Design the bracket that holds the fixed end plug of a blow mould. It takes the whole closing force.

Zero is where a vertical wall meets the flat seat it stands on: x from the wall toward the mould, y from the centreline, z up from the seat.

- Seat: 35 long, 44 wide. Wall: 7.5 high, there to take thrust.
- Plug: axis at z = 46. Its tail is 9.96 in diameter and 14 long; its 15 mm collar bears on the bracket at x = 21. It must not turn or slip out.
- An M4 stop screw for the sliding mould jacket goes through at y = -7, z = 32.
- The closed jacket comes to x = 44. A tube gripper on the other side comes to x = -9.

Forces toward the wall, at once: 815 N on the plug, 685 N on the stop screw. One per machine, 60 a year.

Both forces push the same way, so the foot butts against the wall and the screws carry no shear. What remains is bending in the upright and tipping of the foot.

The upright is 24 wide and 14 thick, the length of the plug's tail. At the top of the 8 mm foot it sees 815 × 38 + 685 × 24 = 47 N·m. Its section modulus is 784 mm³, which gives 60 MPa, well inside what 6061-T6 takes.

The foot fills the seat, 35 × 44. Four M4 screws hold it, the front pair 29 from the wall. Tipping puts about 1 kN on each of those.

It is milled from bar. The plug's bore is reamed to 10, as it sets the mould's axis, and an M4 set screw from the side holds the tail. The stop screw has its own thread through the upright. The top corners are bevelled by 4. The bore has its 0.5 lead-in on the mould side, where the plug enters. A lathe tool leaves a radius of about 0.4 between the plug's tail and collar; a sharp edge would ride on it and hold the collar about 0.3 off its seat.

CAD program (CadQuery, mm):

```python
"""Left plug holder. The part's x = 0 is the middle of the upright, 14 from the wall; its z = 0 is the seat.

The places in the constants are the machine's: there the wall is at x = -211 and the seat at z = 76.
"""

import cadquery as cq

TUBE_Z = 122  # height of the plug's axis, where the seat's is HOLDER_Z
BLOCK_W = 44
HOLDER_Z = 76
POST_X = (-224, -211)
POST_SHELF = -176
HOLDERS = {-1: (-197, 14), 1: (232, 24)}  # middle and thickness
HOLDER_FEET, HOLDER_INSET = {-1: (POST_X[1], POST_SHELF), 1: (220, 244)}, 6  # the left one, -1, is this bracket and bears on the wall
HOLDER_W, HOLDER_TOP, HOLDER_FOOT, HOLDER_BOLT, HOLDER_BEVEL = 24, 136, 8, 17, 4
JACKET_STOP = (-7, 108)  # y, z of the stop screw in the left holder
TAIL_D = 10
SIDES = (-1, 1)
CLEAR = {3: 3.4, 4: 4.5, 5: 5.5, 6: 6.6}

side = -1

(middle, thickness), top, axis, half = HOLDERS[side], HOLDER_TOP - HOLDER_Z, TUBE_Z - HOLDER_Z, HOLDER_W / 2
x0, x1 = [x - middle for x in HOLDER_FEET[side]]

foot = (
    cq.Workplane("XY", origin=(x0, 0, 0))
    .box(x1 - x0, BLOCK_W, HOLDER_FOOT, centered=(False, True, False))
    .faces(">Z")
    .workplane(origin=(0, 0, 0))
    .pushPoints([(x, y * HOLDER_BOLT) for x in (x0 + HOLDER_INSET, x1 - HOLDER_INSET) for y in SIDES])
    .hole(CLEAR[4])
)

upright = (
    cq.Workplane("XY")
    .box(thickness, HOLDER_W, top, centered=(True, True, False))
    .edges("|X and >Z")
    .chamfer(HOLDER_BEVEL)
    .faces(">X")
    .workplane(origin=(0, 0, axis))
    .hole(TAIL_D)
    .faces(">X")
    .edges("%CIRCLE")
    .chamfer(0.5)  # on the mould side, where the plug enters and its collar seats
    .faces(">X")
    .workplane(origin=(0, JACKET_STOP[0], JACKET_STOP[1] - HOLDER_Z))
    .hole(4)
    .faces("<Y")
    .workplane(origin=(0, 0, axis))
    .hole(4, half)
)

result = foot.union(upright)
```
